We need the piece that takes dirt from the floor into a robot vacuum's bin. Positions are from the robot's centre, y forward; heights are above the floor.

- Chassis: a 2 mm skin, 14 to 16 high, with an opening 113 x 21 at (0, 37) that joins a slot, x ±53.3, y 19.2 to 32.3. Four bosses, 5.8 across, end 22 high at (±28, 54) and (±28, 11.5). Each is bored for a 2.2 x 6.5 tapping screw, driven from above.
- Bin: opening 54 x 10.5 at (0, 34), ringed by soft foam from 33 down to 29 high. You reach it through a 59 x 15.6 hole in the bay's floor, 27 to 29 high.
- A rubber wiping lip fills the slot and needs locating at (±32, 23).

Exhaust air inside the body must not leak out round the opening. The robot crosses 3 mm strips, and may be set down on the mouth with its full 17 N. 100,000 a year.

The job is a smooth channel, a seal round the opening and a nozzle that survives a knock. I mould it in ABS in a two-plate mould. The channel starts at 54 x 10.5, like the bin's opening, and widens by 0.6° toward the bin, so it releases and dirt does not wedge.

The nozzle ends 3.5 mm off the floor, just clear of a 3 mm strip. The duct ends 30.3 high and so squeezes the foam by 1.3 mm. A 1.5 mm rim stands on the flange and seats on the chassis skin all round the opening and slot, against the exhaust.

Four lugs drop 1 mm over the bosses. Ribs at x ±33.5 end 0.2 mm under the bay's floor, so a blow on the nozzle goes into the bay after 0.2 mm of give. Two 2.6 mm pegs locate the lip. The thick ends beside the duct are cored out from behind.

The model, in CadQuery:

```python
"""Suction mouth. z = 0 is the robot's top and +z points to the floor, which lies at z = 78: a height above the floor is 78 - z."""

import math
import cadquery as cq

WALL, THIN, RIB = 2, 1.5, 1.4
DRAFT = 0.6
CASE_DRAFT = 1
THIN_COVE = THIN / 2
ROOT_R = WALL / 4
BOSS_D, EAR_D, EAR_T, EAR_SOCKET = 5.8, 8.8, 2, 1  # a lug's socket drops over the tip of its boss
SMALL_CLEAR_D = 2.5
BELLY_Z = 64
PLATE_Z = BELLY_Z - WALL  # inner face of the underside
MOUTH_Y, MOUTH_GAP, MOUTH_SKIRT, MOUTH_LIP_Z = 37, (113, 21), (110, 18), 65
MOUTH_BOW = 2  # the long sides of tray and nozzle bow out by this much
THROAT_Y, THROAT, NOZZLE_BASE, NOZZLE_Z = 34, (54, 10.5), (78, 14.6), 74.5
DUCT, MOUTH_FLANGE_Z, MOUTH_EARS = (58, 14.6), 55, [(-28, 54), (28, 54), (-28, 11.5), (28, 11.5)]
MOUTH_RIB_X = 33.5
SCRAPER_X, SCRAPER_YS = 53, (19.5, 32)
SCRAPER_PEG_AT, SCRAPER_PEG_D, SCRAPER_PEG_H = (32, 23), 2.6, 4
BIN_DEEP_Z = 45
GASKET_T = 4
SQUEEZE = 1.3


def polar(r, angle, about=(0, 0)):
    return about[0] + r * math.cos(math.radians(angle)), about[1] + r * math.sin(math.radians(angle))


def pair(x, y):
    return [(-x, y), (x, y)]


def within(x0, x1, y0, y1, z, margin=0.2):
    """Selects what lies on the level z and wholly inside the rectangle."""
    return cq.selectors.BoxSelector(
        (x0 - margin, y0 - margin, z - margin), (x1 + margin, y1 + margin, z + margin), boundingbox=True
    )


def slab(x0, x1, y0, y1, z0, z1, r, lean=0):
    return (
        cq.Workplane(origin=((x0 + x1) / 2, (y0 + y1) / 2, z0))
        .sketch()
        .rect(x1 - x0, y1 - y0)
        .vertices()
        .fillet(r)
        .finalize()
        .extrude(z1 - z0, taper=lean)
    )


def bowed(size, at, z, grow=0):
    """An oval of four arcs, whose long sides bow out."""
    a, b = size[0] / 2 + grow, size[1] / 2 + grow
    end_r = b - MOUTH_BOW
    u, v = polar(end_r, 90 - 2 * math.degrees(math.atan(MOUTH_BOW / (a - end_r))), (a - end_r, 0))
    return (
        cq.Workplane(origin=(at[0], at[1], z))
        .moveTo(u, -v)
        .threePointArc((a, 0), (u, v))
        .threePointArc((0, b), (-u, v))
        .threePointArc((-a, 0), (-u, -v))
        .threePointArc((0, -b), (u, -v))
        .close()
        .val()
    )


def bowed_prism(size, at, z0, z1, lean=DRAFT, grow=0):
    """The bowed oval at z0, narrowing by its draft toward z1."""
    shrink = abs(z1 - z0) * math.tan(math.radians(lean))
    return cq.Workplane(obj=cq.Solid.makeLoft([bowed(size, at, z0, grow), bowed(size, at, z1, grow - shrink)], True))


BAY_DEEP_Z = BIN_DEEP_Z + GASKET_T


def nozzle_skin():
    at = (0, THROAT_Y)
    base = bowed(NOZZLE_BASE, at, MOUTH_FLANGE_Z + WALL)
    tip = bowed(THROAT, at, NOZZLE_Z, THIN)
    return cq.Workplane(obj=cq.Solid.makeLoft([base, tip], True))


def mouth_rim(z0, z1, grow=0, lean=0):
    gap = (
        cq.Workplane(origin=(0, MOUTH_Y, z0))
        .slot2D(MOUTH_GAP[0] + 1 + 2 * grow, MOUTH_GAP[1] + 1 + 2 * grow)
        .extrude(z1 - z0, taper=lean)
    )
    x = SCRAPER_X + 0.8 + grow
    return gap.union(slab(-x, x, SCRAPER_YS[0] - 3 - grow, MOUTH_Y - 2 + grow, z0, z1, 1.5 + grow, lean))


tray, throat, flange_top = (0, MOUTH_Y), (0, THROAT_Y), MOUTH_FLANGE_Z + WALL

# cored out under the nozzle's sloping ends
hollow = (
    cq.Workplane(origin=(DUCT[0] / 2 + 0.4, THROAT_Y, MOUTH_FLANGE_Z))
    .moveTo(3.5, 0)
    .rect(7, 6)
    .workplane(offset=66 - MOUTH_FLANGE_Z)
    .moveTo(0.9, 0)
    .rect(1.4, 5.6)
    .loft(ruled=True)
)

ear_ys = sorted({y for x, y in MOUTH_EARS})
mouth = mouth_rim(MOUTH_FLANGE_Z, flange_top, WALL).union(
    slab(
        -MOUTH_RIB_X - 2, MOUTH_RIB_X + 2,
        ear_ys[0] - EAR_D / 2 - 0.5, ear_ys[-1] + EAR_D / 2 + 0.5,
        MOUTH_FLANGE_Z, flange_top, 3,
    )
)

# seats on the chassis all round, so that no exhaust blows out by the nozzle
mouth = mouth.union(mouth_rim(flange_top, PLATE_Z, THIN, CASE_DRAFT))
mouth = mouth.cut(mouth_rim(flange_top, PLATE_Z, 0, -CASE_DRAFT))
gap_x, gap_y = (MOUTH_GAP[0] + 1) / 2, (MOUTH_GAP[1] + 1) / 2
mouth = (
    mouth.faces(within(-gap_x, gap_x, SCRAPER_YS[0] - 3, MOUTH_Y + gap_y, flange_top))
    .edges()
    .fillet(ROOT_R)
)

# a blow on the nozzle goes through these ribs into the bin's bay
struts = cq.Workplane(origin=(0, 0, MOUTH_FLANGE_Z))
for y0, y1 in ((ear_ys[0] - 2, THROAT_Y - 4), (THROAT_Y + 4, ear_ys[-1] + 2)):
    struts = struts.pushPoints(pair(MOUTH_RIB_X, (y0 + y1) / 2)).rect(RIB, y1 - y0)
struts = struts.extrude(BAY_DEEP_Z + WALL + 0.2 - MOUTH_FLANGE_Z, taper=DRAFT)
rib_x0, rib_x1 = MOUTH_RIB_X - RIB / 2, MOUTH_RIB_X + RIB / 2
mouth = (
    mouth.union(struts)
    .edges(
        within(rib_x0, rib_x1, ear_ys[0] - 2, ear_ys[-1] + 2, MOUTH_FLANGE_Z)
        + within(-rib_x1, -rib_x0, ear_ys[0] - 2, ear_ys[-1] + 2, MOUTH_FLANGE_Z)
    )
    .fillet(ROOT_R)
)

# lugs that seat on chassis bosses
socket_d = BOSS_D + 0.3
ears = (
    cq.Workplane(origin=(0, 0, flange_top))
    .pushPoints(MOUTH_EARS)
    .circle(EAR_D / 2)
    .extrude(-(EAR_T + EAR_SOCKET))
)
mouth = (
    mouth.union(ears)
    .copyWorkplane(cq.Workplane(origin=(0, 0, flange_top)))
    .pushPoints(MOUTH_EARS)
    .cboreHole(SMALL_CLEAR_D, socket_d, EAR_SOCKET)
)
mouth = (
    mouth.edges("%CIRCLE")
    .filter(lambda e: abs(e.radius() - socket_d / 2) < 1e-3 and abs(e.Center().z - flange_top) < 1e-3)
    .chamfer(0.3)
)

skirt_x, skirt_y = MOUTH_SKIRT[0] / 2, MOUTH_SKIRT[1] / 2
mouth = (
    mouth.union(bowed_prism(MOUTH_SKIRT, tray, flange_top, MOUTH_LIP_Z))
    .edges(within(-skirt_x, skirt_x, MOUTH_Y - skirt_y, MOUTH_Y + skirt_y, flange_top))
    .fillet(ROOT_R)
)
mouth = mouth.cut(
    bowed_prism(MOUTH_SKIRT, tray, MOUTH_LIP_Z, flange_top, grow=-THIN).faces("<Z").edges().fillet(THIN_COVE)
)
mouth = mouth.union(nozzle_skin())

pegs = (
    cq.Workplane(origin=(0, 0, flange_top))
    .pushPoints(pair(*SCRAPER_PEG_AT))
    .circle(SCRAPER_PEG_D / 2)
    .extrude(SCRAPER_PEG_H, taper=DRAFT)
    .faces(">Z")
    .edges()
    .fillet(0.5)
)
mouth = mouth.union(pegs)

duct = (
    cq.Workplane(origin=(0, THROAT_Y, MOUTH_FLANGE_Z))
    .slot2D(*DUCT)
    .extrude(BAY_DEEP_Z - SQUEEZE - MOUTH_FLANGE_Z, taper=DRAFT)
)
mouth = (
    mouth.union(duct)
    .edges(within(-DUCT[0] / 2, DUCT[0] / 2, THROAT_Y - DUCT[1] / 2, THROAT_Y + DUCT[1] / 2, MOUTH_FLANGE_Z))
    .fillet(ROOT_R)
)
mouth = mouth.cut(hollow).cut(hollow.mirror("YZ"))
mouth = mouth.cut(bowed_prism(THROAT, throat, NOZZLE_Z, BAY_DEEP_Z - SQUEEZE, -DRAFT))

result = mouth
```
